An upright shaft in a toy's gearbox carries a fixed pinion, a loose wheel and the coil spring that pushes the wheel down. Heights are from the floor. Below, it turns in a blind bore, 2.25 mm wide at its mouth at 22.25 mm and about 2.1 mm at 14.5 mm. Above, it turns in a bore that narrows from 2.2 mm at 40.6 mm to about 2.13 mm at 44.5 mm, with a funnelled mouth. The pinion's 1.92 mm bore grips from 22.4 to 29.9 mm. The wheel, with a 2.2 mm bore, sits between 32.8 and 36.3 mm. The spring is 4 mm across outside and 3 mm inside; it stands from 35.3 to 39.7 mm and pushes upward with 7.7 N. The wheel's teeth push sideways with up to 10.6 N, and so do the pinion's at 28.9 mm. It turns at 625 rpm in grease; 200,000 are wanted each year.

The bores settle the diameter at 2 mm. The bores are tightest near the shaft's ends. If it bears only there, about 29 mm apart, 10.6 N at the wheel and as much at the pinion give a bending moment of at most 77 + 47 = 124 N mm, and 124 / 0.785 mm³ is 158 MPa, which is easy for steel.

What remains is a seat for the spring. A separate clip would be one more piece to fit, and its groove would cut into the shaft. I upset a collar from the wire itself, so cold heading of C10C is the natural process. The collar is 4 mm across, as wide as the spring, and 0.7 mm thick. It lies from 39.7 to 40.4 mm, which leaves 0.2 mm under the upper bearing.

The shaft runs from 14.5 to 44 mm, 29.5 mm in all, and ends just below the top of the upper bore. Both ends have 0.3 mm chamfers to find their bores. A knurl is rolled afterwards where the pinion grips.

The model, in build123d:

```python
"""Lay shaft."""

from build123d import *

WALL = 1.5
SHAFT_D = 2
STOUT_D = 3
GEAR_W = 3.5
CLUTCH_SPRING, SPRING_POCKET = (0.5, 4, 3, 6, 4.4), (4.3, 1)  # a spring: wire, outside, active coils, free and fitted length; 7.7 N
LAY_COLLAR = (4, 0.7)
MOTOR_FLATS = 15.1
HOUSING_Z = 25.5
MOTOR_Z = HOUSING_Z + WALL + MOTOR_FLATS / 2
WORM_WHEEL_Z = MOTOR_Z - GEAR_W / 2
SPRING_Z = WORM_WHEEL_Z + GEAR_W - SPRING_POCKET[1]
COLLAR_Z = SPRING_Z + CLUTCH_SPRING[4]
SHAFT_CHAMFER = 0.3
LAY_SHAFT = (((SHAFT_D, 14.5, COLLAR_Z), (LAY_COLLAR[0], COLLAR_Z, COLLAR_Z + LAY_COLLAR[1]), (SHAFT_D, COLLAR_Z + LAY_COLLAR[1], 44)), ((23, 30),))


def shaft_profile(shaft):
    """Radius and height from end to end; an end that is no head has a chamfer."""
    steps, cut = shaft[0], SHAFT_CHAMFER
    side = [(d / 2, z) for d, start, end in steps for z in (start, end)]
    (r0, z0), (r1, z1) = side[0], side[-1]
    foot = [(r0, z0)] if steps[0][0] > STOUT_D else [(r0 - cut, z0), (r0, z0 + cut)]
    return [(0, z0), *foot, *side[1:-1], (r1, z1 - cut), (r1 - cut, z1), (0, z1)]


shaft = LAY_SHAFT

with BuildPart() as pin:
    with BuildSketch(Plane.XZ):
        Polygon(*shaft_profile(shaft), align=None)
    revolve(axis=Axis.Z)

result = pin.part
```
